Right wall of a tracked robot's sealed, welded body; 20 a year. Datum: drive axle; x forward, z up, mm.

- End walls (12 thick), belly (4) and rim (9 high) join its inner face within x −907 to 113, z −88 to 283; lower corners cut 78 at 45°.
- Drive at (0, 0): spigot 119.8, flange 160, O-ring 147 × 2.5, five M6 on 133, first at 87°, with sealing washers under their heads.
- Idler arm at (−495, 0): foot 100 × 108; M8 at x ±32, z 0 and ±26; dowels 8 at z ±26; seal cord 86 × 74 round the screws. Loads 102 outboard: 1,600 N forward; 697 N up, 359 aft.
- Covers 328 × 102 at x −148 and −646, z 217; each 24 M5, 39.5 round a 226 centre line, with a seal cord at 31 round the same line.
- Crossbars 20 × 10 at x −150, −410, −600, −750, z −71; tube 25 square at the arm.
- Lid: nine M5, 5 behind the outer face, from x 46 aft, pitch 114.
- Cable clips: M4 at x −150, −505, −700, z 116.
- IP67.

The wall must take blind threads, seal faces and a bending load, and it must weld. I choose 12 mm 6061-T6 plate: a laser blank, milled from both faces.

The arm's foot bends the wall with 1,600 × 102 = 163 N·m and twists on it with 697 × 359 = 250 N·m. The twist puts 4,800 N on each dowel, and half of the 1,600 N adds 800 N to one of them: 5,600 N, or 88 MPa on 8 mm of plate. The plate stays thick behind the foot up to z 38, past its screws; the foot's top 16 mm lie on 5 mm of plate and one rib. This pad widens down to the belly's edge to spread the load along the weld.

Elsewhere, pockets 7 mm deep inside and panels 2.5 mm deep outside leave a 2.5 mm skin between ribs. Rebates and mortises 1.5 mm deep locate everything that is welded on.

The drive's 161 mm seat, its 120 mm bore and the dowel holes are finished after welding, so distortion does not move them. The O-ring groove's inner flank is 1% larger than the ring, which stretches over it and stays put in the upright wall. Powder coat protects the outside.

The part in build123d (millimetres):

```python
"""Side plate right."""

import functools
import math
from build123d import *

PITCH = {3: 0.5, 4: 0.7, 5: 0.8, 6: 1.0, 8: 1.25, 10: 1.5, 12: 1.75}
TAP_DRILL = {3: 2.5, 4: 3.3, 5: 4.2, 6: 5.0, 8: 6.8, 10: 8.5, 12: 10.2}
CLEAR = {3: 3.4, 4: 4.5, 5: 5.5, 6: 6.6, 8: 9.0}
TAPPED = {"cover": (5, 8.3), "clip": (4, 6.3), "guard": (5, 10), "lid": (4, 8), "bezel": (4, 8.6), "port": (4, 7.5), "mount": (8, 12), "hub": (5, 12),
          "panel": (5, 7.2), "cup": (6, 14.5), "arm": (8, 15), "beam": (6, 14), "clamp": (6, 12), "bridge": (6, 15.5), "axle": (8, 13), "post": (5, 12), "wheel": (6, 9.5)}
LEAD_IN = 0.5
BELT_T = 8
TREAD_H = 11
RING_R = 161
AXLE_Z = RING_R + BELT_T + TREAD_H
BOW_X = 113
HULL_L = 1020
KEEL_Z = 92
HULL_TOP = 463
WALL, CHIN, EDGE_R = 12, 78, 10
BELLY_T, BELLY_BEND_R = 4, 10
STERN_X, MID_X = BOW_X - HULL_L, BOW_X - HULL_L / 2
PANEL_X, PANEL_Z, PANEL_DEPTH, PANEL_CORNER, PANEL_BLEND, RIB_W = (-872, 85), (124, 434), 2.5, 6, 2, 10
RIBS = [((-438, 163), (-60, 198)), ((-445, 185), (-215, 345)), ((-270, 305), (-143, 191)), ((-272, 178), (-215, 118)),
        ((-110, 340), (-15, 250)), ((-479, 236), (-398, 440)), ((-662, 237), (-620, 345)), ((-545, 183), (-880, 335))]
LIGHTEN_DEPTH, LIGHTEN_MARGIN, LIGHTEN_FOOT, LIGHTEN_CORNER = 7, 16, 24, 9  # pockets inside the walls
INNER_RIB_X, INNER_RIB_W = (-150, -295, -505, -700), 10
CLIP_X = (-150, -505, -700)
CLIP_Z = 296
BEARER_X = (-150, -410, -600, -750)
BEARER = (20, 10)
BEARER_CORNER = 2
BEARER_Z = 104
STRUT = 25
STRUT_CORNER = 3
REBATE, MORTISE_PLAY = 1.5, 0.2  # all that is welded between the side plates sits in a rebate or mortise of theirs
RIM_T = 9
COVER_R = 51
COVER_SPAN = 226
COVER_ROW = 9
COVER_SCREW_R = 39.5
COVER_PITCH = COVER_SPAN / (COVER_ROW - 1)
HATCH_R = 26
CORD_GROOVE = (3.3, 2.0)
RING_STRETCH = 0.01  # an O-ring in an upright wall is stretched over its groove's inner flank
SIDE_COVER_X = (MID_X + 249, MID_X - 249)
SIDE_COVER_Z = 397
LID_SCREW_IN, LID_SCREW_X0, LID_SCREW_PITCH, LID_SCREWS = 5, 46, 114, 9
ARM_X = -495
ARM_L = 100
FOOT_H = 108
ARM_PAD_W, ARM_PAD_TOP, ARM_PAD_CORNER, ARM_PAD_ANGLE = 90, 38, 8, 75
ARM_BOLTS, ARM_DOWELS, DOWEL = [(x, y) for x in (-32, 32) for y in (-26, 0, 26)], [(0, -26), (0, 26)], (8, 20)
DOWEL_SEAT = 8
HOUSING_STEPS = [(160, 9), (116, 19), (110, 31), (102, 43), (94, 55), (84, 67), (76, 79)]
DRIVE_SEAT = (161, 1)
SPIGOT_D = 120
HOUSING_ORING = 147
HOUSING_PCD = 133
HOUSING_BOLTS = 5
CARTRIDGE_LEAN = 3  # degrees forward
HOUSING_BACK = -DRIVE_SEAT[1]


def circle_of(diameter, count, start=0):
    return [(diameter / 2 * math.cos(a), diameter / 2 * math.sin(a)) for a in (math.radians(start + 360 * k / count) for k in range(count))]


def cover_screws(x=0, y=0):
    """Two rows, and three screws round each end."""
    rows = [(COVER_PITCH * k - COVER_SPAN / 2, s * COVER_SCREW_R) for s in (-1, 1) for k in range(COVER_ROW)]
    ends = [(s * (COVER_SPAN / 2 + COVER_SCREW_R * math.cos(a)), COVER_SCREW_R * math.sin(a)) for s in (-1, 1) for a in (-math.pi / 4, 0, math.pi / 4)]
    return [(x + u, y + v) for u, v in rows + ends]


SEAT_HOLES = circle_of(HOUSING_PCD, HOUSING_BOLTS, 90 - CARTRIDGE_LEAN)
SIDE_HATCHES = [(x, SIDE_COVER_Z - AXLE_Z) for x in SIDE_COVER_X]
GUARD_SCREW_X = [LID_SCREW_X0 - LID_SCREW_PITCH * k for k in range(LID_SCREWS)]


def spots(points, z, up=1):
    return [Location(Plane((x, y, z), x_dir=(1, 0, 0), z_dir=(0, 0, up))) for x, y in points]


def core_depth(d, depth):
    """How deep the tap drill goes for a blind thread."""
    return depth + 1.5 * PITCH[d] + 0.1


def drill(places, d, depth):
    with Locations(*places):
        Cylinder(d / 2, depth, align=(Align.CENTER, Align.CENTER, Align.MAX), mode=Mode.SUBTRACT)


def tap(places, d, depth):
    """Blind threads, with the tap drill's run-out under them."""
    drill(places, d, depth)
    drill(places, TAP_DRILL[d], core_depth(d, depth))


def ream(places, d, depth):
    """Blind reamed holes, with the drill's run-out under them."""
    drill(places, d, depth)
    drill(places, round(d - 0.3, 1), depth + 0.5)


def lead_in(places, d, size=LEAD_IN):
    with Locations(*places):
        Cone(d / 2, d / 2 + size, size, align=(Align.CENTER, Align.CENTER, Align.MAX), mode=Mode.SUBTRACT)


def sink(sketch, top, depth):
    """Pockets of the sketch's shape, from the height top down."""
    extrude(sketch.moved(Location((0, 0, top))), depth, dir=(0, 0, -1), mode=Mode.SUBTRACT)


def oblong(radius, places=((0, 0),), inner=0, turn=0):
    """The covers' outline at any radius; with inner, a band."""
    with BuildSketch() as outline:
        with Locations(*places):
            SlotCenterToCenter(COVER_SPAN, 2 * radius, rotation=turn)
            if inner:
                SlotCenterToCenter(COVER_SPAN, 2 * inner, rotation=turn, mode=Mode.SUBTRACT)
    return outline.sketch


def annulus(inner_d, outer_d, at=(0, 0)):
    with BuildSketch() as band:
        with Locations(at):
            Circle(outer_d / 2)
            if inner_d:
                Circle(inner_d / 2, mode=Mode.SUBTRACT)
    return band.sketch


def milled_corners(sketch, radius):
    """The same pockets with every inside corner rounded for the cutter."""
    faces = []
    for face in sketch.faces():
        if face.area > 12 * radius ** 2:
            faces.append(Face(face.outer_wire().offset_2d(-radius).offset_2d(radius)))
    return Sketch(faces)


def hull_outline(inset=0, foot=0):
    """The hull from the side, about the drive axle."""
    top, keel, front, rear = HULL_TOP - AXLE_Z - inset, KEEL_Z - AXLE_Z + foot, BOW_X - inset, STERN_X + inset
    chin = CHIN - foot - inset + inset * math.sqrt(2)
    with BuildSketch() as outline:
        Polygon((rear, top), (rear, keel + chin), (rear + chin, keel), (front - chin, keel), (front, keel + chin), (front, top), align=None)
        if not inset:
            fillet(outline.vertices().group_by(Axis.Y)[0], BELLY_BEND_R + BELLY_T)
    return outline.sketch


def side_panels():
    """The shallow panels between the ribs of the outer face."""
    with BuildSketch() as panels:
        add(hull_outline(BOW_X - PANEL_X[1], PANEL_Z[0] - KEEL_Z))
        with Locations((sum(PANEL_X) / 2, sum(PANEL_Z) / 2 - AXLE_Z)):
            Rectangle(PANEL_X[1] - PANEL_X[0], PANEL_Z[1] - PANEL_Z[0], mode=Mode.INTERSECT)
        add(oblong(COVER_R + 5, SIDE_HATCHES), mode=Mode.SUBTRACT)
        Circle(HOUSING_STEPS[0][0] / 2 + 6, mode=Mode.SUBTRACT)
        with Locations((ARM_X, -10)):
            RectangleRounded(ARM_L + 14, FOOT_H + 32, 10, mode=Mode.SUBTRACT)
        for (x0, z0), (x1, z1) in RIBS:
            SlotCenterPoint(((x0 + x1) / 2, (z0 + z1) / 2 - AXLE_Z), (x1, z1 - AXLE_Z), RIB_W, mode=Mode.SUBTRACT)
    return milled_corners(panels.sketch, PANEL_CORNER)


def side_lightening():
    """The pockets of the inner face, which leave pads for the drive, the outrigger and the covers"""
    with BuildSketch() as pockets:
        add(hull_outline(LIGHTEN_MARGIN, LIGHTEN_FOOT))
        add(oblong(COVER_SCREW_R + 6, SIDE_HATCHES), mode=Mode.SUBTRACT)
        Circle(DRIVE_SEAT[0] / 2 + 1.5, mode=Mode.SUBTRACT)
        with BuildSketch(mode=Mode.SUBTRACT) as pad:
            height = ARM_PAD_TOP + AXLE_Z - KEEL_Z
            with Locations((ARM_X, ARM_PAD_TOP)):
                Trapezoid(ARM_PAD_W + 2 * height / math.tan(math.radians(ARM_PAD_ANGLE)), height, ARM_PAD_ANGLE, align=(Align.CENTER, Align.MAX))
            fillet(pad.vertices().group_by(Axis.Y)[-1], ARM_PAD_CORNER)
        with Locations(*[(x, 0) for x in INNER_RIB_X]):
            Rectangle(INNER_RIB_W, HULL_L, mode=Mode.SUBTRACT)
        for x, z in SIDE_HATCHES:
            with Locations((x, z)):
                Rectangle(COVER_SPAN, 2 * COVER_SCREW_R, align=(Align.CENTER, Align.MIN), mode=Mode.SUBTRACT)
    return milled_corners(pockets.sketch, LIGHTEN_CORNER)


def side_land():
    """What stands inside the rebate for bow, stern, belly and rim frame"""
    top, keel, front, rear = HULL_TOP - RIM_T - AXLE_Z, KEEL_Z + BELLY_T - AXLE_Z, BOW_X - WALL, STERN_X + WALL
    chin = END_FOOT + END_BEVEL_IN - AXLE_Z - keel
    with BuildSketch() as land:
        Polygon((rear, top), (rear, keel + chin), (rear + chin, keel), (front - chin, keel), (front, keel + chin), (front, top), align=None)
        fillet(land.vertices().group_by(Axis.Y)[0], BELLY_BEND_R)
    return land.sketch


def side_mortises():
    """For the ends of the bearers and the strut"""
    with BuildSketch() as mortises:
        with Locations(*[(x, BEARER_Z + BEARER[1] / 2 - AXLE_Z) for x in BEARER_X]):
            RectangleRounded(BEARER[0] + MORTISE_PLAY, BEARER[1] + MORTISE_PLAY, BEARER_CORNER + MORTISE_PLAY / 2)
        with Locations((ARM_X, 0)):
            RectangleRounded(STRUT + MORTISE_PLAY, STRUT + MORTISE_PLAY, STRUT_CORNER + MORTISE_PLAY / 2)
    return mortises.sketch


def wall_groove(bore, width, at=(0, 0)):
    """For an O-ring that must stay in an upright wall."""
    inner = round(bore * (1 + RING_STRETCH), 1)
    return annulus(inner, inner + 2 * width, at)


def housing_groove():
    return wall_groove(HOUSING_ORING, CORD_GROOVE[0])


@functools.cache
def make_side_plate_right():
    """Origin on the drive axle in the inner face; z outward, y up."""
    with BuildPart() as plate:
        extrude(hull_outline(), WALL)
        rim = plate.faces().sort_by(Axis.Z)[-1].edges()
        fillet(rim.sort_by(Axis.Y)[:-1], EDGE_R)
        panels = [extrude(face.moved(Location((0, 0, WALL))), PANEL_DEPTH, dir=(0, 0, -1), mode=Mode.PRIVATE).solid() for face in side_panels().faces()]
        add([panel.fillet(PANEL_BLEND, panel.faces().sort_by(Axis.Z)[0].edges()) for panel in panels], mode=Mode.SUBTRACT)
        sink(side_lightening(), LIGHTEN_DEPTH, LIGHTEN_DEPTH)
        sink(oblong(HATCH_R, SIDE_HATCHES), WALL, WALL)
        tap(spots([p for at in SIDE_HATCHES for p in cover_screws(*at)], WALL), *TAPPED["cover"])
        sink(hull_outline() - side_land(), REBATE, REBATE)
        sink(side_mortises(), REBATE, REBATE)
        drill(spots([(0, 0)], WALL), *DRIVE_SEAT)
        drill(spots([(0, 0)], WALL), SPIGOT_D, WALL)
        lead_in(spots([(0, 0)], WALL + HOUSING_BACK), SPIGOT_D)
        sink(housing_groove(), WALL + HOUSING_BACK, CORD_GROOVE[1])
        drill(spots(SEAT_HOLES, WALL), 6, WALL)
        drill(spots([(ARM_X + x, y) for x, y in ARM_BOLTS], WALL), CLEAR[8], WALL)
        ream(spots([(ARM_X + x, y) for x, y in ARM_DOWELS], WALL), DOWEL[0], DOWEL_SEAT)
        tap(spots([(x, CLIP_Z - AXLE_Z) for x in CLIP_X], 0, -1), *TAPPED["clip"])
        tap([Plane((x, HULL_TOP - AXLE_Z, WALL - LID_SCREW_IN), z_dir=(0, 1, 0)) for x in GUARD_SCREW_X], *TAPPED["guard"])
    return plate.part


END_BEVEL_IN = BELLY_T / math.sqrt(2)
END_BEVEL_OUT = WALL - END_BEVEL_IN
END_FOOT = KEEL_Z + CHIN - END_BEVEL_OUT

result = make_side_plate_right()
```
